Each of a quadcopter's four motors sits at the end of an arm that folds by hand. Measure everything along the arm from its pivot axis.

- The arm turns between two body plates 12.7 mm apart, on an M3 screw at 0. An M3 lock screw at 32 mm clamps the plates onto it.
- A fixed tube's face passes 13.6 mm from the pivot; the arm's inner end must swing clear.
- The motor seat has one M3 screw through the arm at 156.7 mm and two beside it at 177.2 mm, each 8 mm from the axis.
- The motor axis is at 196.7 mm. Its screws are reached from below, so nothing may come within 10 mm of that axis.
- Load at the motor: 8 N upward and 0.15 N m of torque.
- Outdoor use, humid storage.
- Yearly need: 400.

A square tube suits a joint that clamps between flat plates: it fills the gap, rubs on two broad faces and needs no bearing housing. It is 12.7 mm 6063-T6 with 0.8 mm walls, sawn to 190 mm, drilled in a jig and anodised.

The highest bending is at the lock hole: 8 × 165 = 1,320 N mm on about 110 mm³, or 12 MPa. The tip bends about 0.2 mm, so thrust needs no thicker wall.

The tube extends 8 mm behind the pivot. Its corners then swing on a 10.2 mm radius and clear the fixed tube by 3.4 mm. The outer end stops at 182 mm, which covers the two side screws and stays 14.7 mm from the motor axis. Those screws pass 0.15 mm from its sides and keep the seat in line.

Three 3.2 mm holes go through both walls, lightly countersunk at the mouths.

CAD program (CadQuery, mm):

```python
"""Arm."""

from math import hypot
import cadquery as cq

TUBE = 12.7  # half-inch square tube
TUBE_WALL = 0.8
TUBE_CORNER = 0.4
M3_HOLE = 3.2  # ISO 273 close fit
LEAD_IN = 0.3  # what the countersink at each mouth adds to a hole's radius
DIAGONAL = 450.0
ARM_PIVOT = 20.0  # from the quadcopter's middle to the pivot, both lengthwise and sideways
ARM_LOCK = 32.0  # pivot to lock screw
ARM_LENGTH = 190.0
ARM_TAIL = 8.0  # tube behind the pivot
ARM_REACH = DIAGONAL / 2 - hypot(ARM_PIVOT, ARM_PIVOT)  # pivot to motor axis
SEAT_INNER_SCREW = 40.0
ARM_HOLES = [0, ARM_LOCK, ARM_REACH - SEAT_INNER_SCREW]

tube = (
    cq.Workplane("YZ", origin=(-ARM_TAIL, 0, 0))
    .rect(TUBE, TUBE)
    .extrude(ARM_LENGTH)
    .edges("|X")
    .fillet(TUBE_CORNER)
    .faces(">X")
    .workplane(origin=(0, 0, 0))
    .rect(TUBE - 2 * TUBE_WALL, TUBE - 2 * TUBE_WALL)
    .cutThruAll()
)
for side in (">Z", "<Z"):
    tube = (
        tube.faces(side)
        .workplane(origin=(0, 0, 0))
        .pushPoints([(x, 0) for x in ARM_HOLES])
        .cskHole(M3_HOLE, M3_HOLE + 2 * LEAD_IN, 90, depth=TUBE / 2)
    )

result = tube
```
